The moving body of a linear slide joins a guide block, a ball nut and the buyer's load of 20 kg, with 300 N of thrust; 1,500 are needed yearly. Heights are from the slide's underside, widths about its centre plane: the guide block is 27 mm wide with its top at 25 mm and M3 threads on a 20 mm square; the nut, 28 mm across and 42 mm long on a 16 mm screw with its axis at 42.5 mm, enters from the far end after the guide screws, and its 5 mm flange, 38 mm wide above the bed's walls and 30 mm between them, has four M3 screws on a 34 mm circle, two at 20° above the level of the axis and two at 45° below it, whose heads must not stand out of the end face. The bed's walls span 32.4 to 36 mm and rise from ledges at 23 mm to 44 mm; a fixed cover has skirts spanning 48 to 50 mm down to 41.5 mm, inner ribs 42.2 mm apart at 53 mm and a top from 58.5 to 59.5 mm. The load needs six M4 threads, 25 mm apart in rows 60 mm apart, above the cover, and the 253 mm between stops must leave 170 mm of travel.

The body winds round two fixed neighbours, the bed's walls and the cover, with one section from end to end. That makes it an extrusion in 6063-T6, sawn to 60 mm, which leaves 193 mm of travel.

A 31 mm keel goes down between the walls, and two 1 mm lips place it on the guide block. Wings 6.5 mm thick rise outside the cover to 62 mm, 2.5 mm above it. The middle hump has 45° shoulders to clear the cover's ribs. Each wing hangs from a 3.5 mm web.

Guide screws drop down deep counterbores and grip 2 mm of metal, so their heads lie under the nut. The 28.3 mm bore lets the nut find the screw's axis before its flange is tightened, but leaves walls of only 1.35 mm beside it and 0.85 mm above. An 8.5 mm pocket sinks flange and heads. The keel is milled first, as the datum for every other cut.

The part in CadQuery (millimetres):

```python
"""Carriage. Origin under its middle, at the level of the slide's underside."""

import math
import cadquery as cq

AXIS_Z = 42.5  # screw axis above the underside
LEAD_IN = 0.3  # chamfer at bores and seats
PROFILE_R = 0.4  # least radius of an extrusion
M3 = 3
M3_CORE = 2.5
M3_CLEAR = 3.4
M3_CBORE = 6.2
M4 = 4
M4_CORE = 3.3
DRILL_POINT = 118
SEAT_Z = 12  # the bed's milled plane that the guide stands on
GUIDE_W = 27
GUIDE_H = 13
GUIDE_HOLES = 20
FLANGE_PCD = 34
FLANGE_ANGLES = (20, 160, 225, 315)
CARRIAGE_L, CARRIAGE_W = 60, 67
WING_T, WING_TOP_Z, WING_FOOT_Z, WING_EDGE = 6.5, 62, 34, 0.5
HUMP_W, HUMP_TOP_W, HUMP_Z = 45.6, 28, 57.5
SKIRT_SLOT_Z = 39.5
WALL_SLOT_W, WALL_SLOT_Z = 38.6, 45
KEEL_W = 31  # reaches down between the bed's walls to the guide block
KEEL_LIP, GUIDE_PLAY = 1, 0.1  # two lips place it on the guide block
SCREW_HOLE = 17.5
NUT_ROOM_D = 28.3  # the ball nut finds the screw's axis before its flange is tightened
LOAD_PITCH, LOAD_ROWS = 25, 60
LOAD_THREAD, LOAD_DRILL = 8, 10.5
GUIDE_SCREW_GRIP = 2  # their heads lie under the ball nut
POCKET_DEPTH, POCKET_R, NUT_BORE_DEPTH = 8.5, 3.3, 46.5
FLANGE_THREAD, FLANGE_DRILL = 5.8, 6.8
GUIDE_TOP_Z = SEAT_Z + GUIDE_H
KEEL_Z = GUIDE_TOP_Z - KEEL_LIP
SIDES = (-1, 1)
LOAD_HOLES = [(k * LOAD_PITCH, side * LOAD_ROWS / 2) for side in SIDES for k in (-side, 0, side)]
FLANGE_HOLES = [(FLANGE_PCD / 2 * math.cos(math.radians(a)), FLANGE_PCD / 2 * math.sin(math.radians(a))) for a in FLANGE_ANGLES]
POCKET_TOP = FLANGE_HOLES[0][1] + POCKET_R


def across(x):
    """A workplane on the screw axis at x, that looks toward the far end."""
    return cq.Workplane(cq.Plane(origin=(x, 0, AXIS_Z), xDir=(0, -1, 0), normal=(-1, 0, 0)))


def point_length(diameter):
    return diameter / 2 / math.tan(math.radians(DRILL_POINT / 2))


def blind_hole(*steps):
    """A hole from z = 0 down, as (diameter, depth) steps, that ends in the drill's point."""
    corners, top = [(0, 0)], 0
    for diameter, depth in steps:
        corners += [(diameter / 2, -top), (diameter / 2, -depth)]
        top = depth
    corners.append((0, -top - point_length(steps[-1][0])))
    return cq.Workplane("XZ").polyline(corners).close().revolve(360, (0, 0), (0, 1)).val()


def both_sides(half):
    """The corners (y, z) of a symmetric outline, from those of its +y half."""
    return half + [(-y, z) for y, z in reversed(half)]


def long_edges(part, *heights):
    """The edges along x at those heights."""
    return part.edges("|X").filter(lambda e: any(abs(e.Center().z - z) < 1e-4 for z in heights))


wing_in = CARRIAGE_W / 2 - WING_T
hump_side_z = HUMP_Z - (HUMP_W - HUMP_TOP_W) / 2
carriage_corners = both_sides([
    (KEEL_W / 2, KEEL_Z), (KEEL_W / 2, WALL_SLOT_Z),
    (WALL_SLOT_W / 2, WALL_SLOT_Z), (WALL_SLOT_W / 2, WING_FOOT_Z),
    (CARRIAGE_W / 2, WING_FOOT_Z), (CARRIAGE_W / 2, WING_TOP_Z), (wing_in, WING_TOP_Z),
    (wing_in, SKIRT_SLOT_Z), (HUMP_W / 2, SKIRT_SLOT_Z),
    (HUMP_W / 2, hump_side_z), (HUMP_TOP_W / 2, HUMP_Z),
])

far_end = -CARRIAGE_L / 2
load_hole = blind_hole((M4, LOAD_THREAD), (M4_CORE, LOAD_DRILL))
flange_hole = blind_hole((M3, FLANGE_THREAD), (M3_CORE, FLANGE_DRILL))

carriage = cq.Workplane("YZ").polyline(carriage_corners).close().extrude(CARRIAGE_L / 2, both=True)
carriage = long_edges(carriage, WALL_SLOT_Z, SKIRT_SLOT_Z).fillet(2 * PROFILE_R)
carriage = long_edges(carriage, WING_FOOT_Z, hump_side_z, HUMP_Z).fillet(PROFILE_R)
carriage = long_edges(carriage, WING_TOP_Z).chamfer(WING_EDGE)

# Seat for the guide block
carriage = carriage.cut(
    cq.Workplane("XY", origin=(0, 0, KEEL_Z)).rect(CARRIAGE_L, GUIDE_W + GUIDE_PLAY).extrude(KEEL_LIP)
)
carriage = (
    carriage.copyWorkplane(cq.Workplane("XY", origin=(0, 0, WING_TOP_Z)))
    .pushPoints(LOAD_HOLES)
    .eachpoint(lambda loc: load_hole.moved(loc), True, "cut")
)
carriage = (
    carriage.copyWorkplane(cq.Workplane("XY", origin=(0, 0, HUMP_Z)))
    .rarray(GUIDE_HOLES, GUIDE_HOLES, 2, 2)
    .cboreHole(M3_CLEAR, M3_CBORE, HUMP_Z - GUIDE_TOP_Z - GUIDE_SCREW_GRIP)
)

# Bore for the ball nut, and a pocket that sinks its flange and screws
carriage = (
    carriage.copyWorkplane(across(far_end))
    .cboreHole(SCREW_HOLE, NUT_ROOM_D, NUT_BORE_DEPTH)
    .faces("<X")
    .edges(cq.selectors.RadiusNthSelector(-1))
    .chamfer(LEAD_IN)
)
pocket = (
    cq.Workplane("YZ", origin=(far_end, 0, AXIS_Z / 2 + POCKET_TOP))
    .rect(WALL_SLOT_W, AXIS_Z)
    .extrude(POCKET_DEPTH)
    .edges("|X")
    .fillet(POCKET_R)
)
carriage = (
    carriage.cut(pocket)
    .copyWorkplane(across(far_end + POCKET_DEPTH))
    .pushPoints(FLANGE_HOLES)
    .eachpoint(lambda loc: flange_hole.moved(loc), True, "cut")
)

result = carriage
```
